- One blade of a louvre that screens a bay in a gantry's rear wall and still lets booth air through.
- The bay is 495 mm wide between two steel tubes, 285 mm high and 70 mm deep.
- Five blades share the height at a pitch of 57 mm, each leaning 25° from plumb. Both ends are welded to the tubes.
- A hand or a hose may push the middle of a blade with 100 N.
- Coated with the frame, in mild paint mist.
- 200 a year.

At 25° a blade 50 mm wide and 3 mm thick stands 47 mm high, so a 57 mm pitch leaves slits of about 10 mm for the air. It takes 24 mm of the bay's 70 mm depth.

The push decides the thickness. Even if the welded ends held no moment, 100 N in the middle of 495 mm would give 12.4 N m. On a section modulus of 75 mm³ that is 165 MPa, below the yield of S235. At 2 mm it would be 371 MPa.

Flat bar of 50 x 3 is a stock size, so the blade is one saw cut to 495 mm, with no holes or bends.

The part in CadQuery (millimetres):

```python
"""Slat."""

import cadquery as cq

GANTRY_W = 2200
TUBE = 70
POST_X = (GANTRY_W - TUBE) / 2
INNER_X = POST_X - TUBE / 2
UPRIGHT_X = -500
SLAT_H = 50
SLAT_T = 3

SLAT_L = INNER_X + UPRIGHT_X - TUBE / 2

result = cq.Workplane("XY").box(SLAT_H, SLAT_T, SLAT_L)
```
